The coils of our dry-type transformer are cooled by air rising through ducts between their layers. We need one upright stick that holds these ducts open.

Every duct is 10 mm deep between flat winding or insulation faces. The coil is 234 mm high, and blocks bear on both its ends. Where several share a duct, they stand 38 mm apart, centre to centre, at the front and back of a coil and 44 mm apart at its sides, so their width comes straight out of the air passage. One more stands under a row of tap loops, which also lie 10 mm off the layer.

Covered aluminium strip is wound taut over the sticks and presses them across the duct for the life of the unit. Its covering must not be cut. Hot spots reach 220 °C, and everything is varnished together.

Each transformer takes 46, which makes 92,000 a year.

A stick has to keep 10 mm of depth under taut strip at 220 °C and block as little air as it can. High-temperature glass polyester is stiff, insulates and is sold in that thermal class. The need is 92,000 x 0.234 m = 21.5 km a year, enough for a pultrusion die of our own, so the section can have any shape and each stick is only sawn to length.

The section is 8 mm wide and 10 mm deep. A flute of 3 mm radius in each side narrows the middle to 5 mm. The two flutes give about 11 mm² of an 80 mm² section back to the air, while the faces under the strip keep their width. A 5 mm waist is still stocky for a 10 mm depth.

The corners have a 1 mm radius, so no sharp edge meets the strip's covering. The length is 234 mm, the full height of the coil.

The part in build123d (millimetres):

```python
"""Duct stick."""

from build123d import *

LAYER_TURNS = 21
TURN_PITCH = 10
MARGIN = 12
WINDING_H = LAYER_TURNS * TURN_PITCH
COIL_H = WINDING_H + 2 * MARGIN
DUCT = 10
STICK_W = 8
STICK_WAIST = 5
STICK_FLUTE = 3
STICK_R = 1
width = STICK_W
waist = STICK_WAIST
flute = STICK_FLUTE
duct = DUCT

with BuildPart() as stick:
    with BuildSketch():
        RectangleRounded(width, duct, STICK_R)
        with GridLocations(waist + 2 * flute, 0, 2, 1):
            Circle(flute, mode=Mode.SUBTRACT)
    extrude(amount=COIL_H)

result = stick.part
```
